This plate is the foot of a desktop robot arm, 300 a year, used indoors. It must stand unscrewed while 0.7 kg of arm and load, centred 240 mm from the turning axis, points along -x or to either side along y; the rest of the base weighs 0.95 kg. From the plate's middle, in mm: a 16 mm bush for the arm's shaft is pressed in at (-23, 0), and screws come from above, M6 at (-45.5, 0) and (-0.5, 0), M4 at (±66, ±54.8), (35 and 51, -39.5), (35 and 51, 55.5) and (-40, -45), M3 at (-53.5 and -2.5, 24.5 and 42.5). A cover, 157.6 x 135.6 inside, drops over it, with corner openings 5.5 high beyond x = ±68.5 and y = ±57. M5 bench screws must be reachable outside the cover, within 210 x 190 mm, and nothing may stand out below.

Weight decides the material. Over the side edge, 81.5 mm from the middle, the arm pulls with 0.7 x (0.24 - 0.0815) = 0.11 kg m. In 5 mm steel the plate weighs about 0.85 kg, and the base holds 1.8 x 0.0815 = 0.147. In aluminium it would weigh 0.29 kg, and the arm would tip over.

Five millimetres also gives the M6 screws more than four threads, so all the screws from above go into tapped holes and no nut stands out below. The body is 156.4 x 134.4 mm, 0.6 clear of the cover all round. Four diagonal ears, 13 mm wide, leave through the cover's corner openings, widen the footing to 186 x 163 and carry 5.5 mm holes for the bench screws. The outline and holes are laser-cut in one go. The bush seat is reamed afterwards, because a cut edge is too rough for a press fit.

The part in FreeCAD (millimetres):

```python
"""Base plate."""

import FreeCAD as App
import Part
from FreeCAD import Vector

COVER_W = 160
COVER_D = 138
COVER_T = 1.2
COVER_GAP = 0.6
PLATE_T = 5
PLATE_W, PLATE_D = COVER_W - 2 * (COVER_T + COVER_GAP), COVER_D - 2 * (COVER_T + COVER_GAP)
EAR_X, EAR_Y, EAR_W, EAR_HOLE = 86.5, 75, 13, 5.5  # M5 table screws
COVER_SCREW_X = 66
TAB_SCREW = 13
TAB_Y = COVER_D / 2 - COVER_T
YAW_X = -23
YAW_MODULE, YAW_PINION, YAW_WHEEL = 2, 27, 39  # 260 degrees of the servo turn the arm by 180
YAW_SERVO_X = YAW_X + YAW_MODULE * (YAW_PINION + YAW_WHEEL) / 2
BRIDGE_NEAR = -29
BRIDGE_FAR = 45
BRIDGE_SCREW = 10.5
BRIDGE_SCREWS = [(s * 8, y) for y in (BRIDGE_NEAR - BRIDGE_SCREW, BRIDGE_FAR + BRIDGE_SCREW) for s in (-1, 1)]
BLOCK_PITCH = 45
BLOCK_BOLTS = [(YAW_X + s * BLOCK_PITCH / 2, 0) for s in (-1, 1)]
BUSH_D = 16
BOARD_X = -15.5
BOARD_Y = 43.5
BOARD_HOLES = [(x, y) for x in (-38, 13) for y in (-19, -1)]
CLIP_SCREW = (-40, -45)  # for a clip that holds the power switch's lead down on the plate


def holes(d, *centres):
    return [Part.makeCylinder(d / 2, PLATE_T + 2, Vector(x, y, -1)) for x, y in centres]


def ear(i, k):
    """A round-ended ear that runs diagonally from inside the plate's corner to its screw."""
    tip = Vector(i * EAR_X, k * EAR_Y, 0)
    root = tip - Vector(i * EAR_W, k * EAR_W, 0)
    out = Vector(i, k, 0).normalize() * (EAR_W / 2)
    side = Vector(-out.y, out.x, 0)
    outline = Part.Wire([
        Part.Arc(tip - side, tip + out, tip + side).toShape(),
        Part.LineSegment(tip + side, root + side).toShape(),
        Part.LineSegment(root + side, root - side).toShape(),
        Part.LineSegment(root - side, tip - side).toShape()])
    return Part.Face(outline).extrude(Vector(0, 0, PLATE_T))


PLATE_TAPS = {
    3: [(BOARD_X + x, BOARD_Y + y) for x, y in BOARD_HOLES],
    4: [(i * COVER_SCREW_X, k * (TAB_Y - TAB_SCREW)) for k in (-1, 1) for i in (-1, 1)] + [(YAW_SERVO_X + x, y) for x, y in BRIDGE_SCREWS] + [CLIP_SCREW],
    6: BLOCK_BOLTS}

CORNERS = ((1, 1), (1, -1), (-1, 1), (-1, -1))

plate = Part.makeBox(PLATE_W, PLATE_D, PLATE_T, Vector(-PLATE_W / 2, -PLATE_D / 2, 0))
plate = plate.fuse([ear(i, k) for i, k in CORNERS]).removeSplitter()

cutters = holes(EAR_HOLE, *[(i * EAR_X, k * EAR_Y) for i, k in CORNERS])
cutters += holes(BUSH_D, (YAW_X, 0))
for size, centres in PLATE_TAPS.items():
    cutters += holes(size, *centres)
plate = plate.cut(cutters)

result = plate
Part.show(result)
```
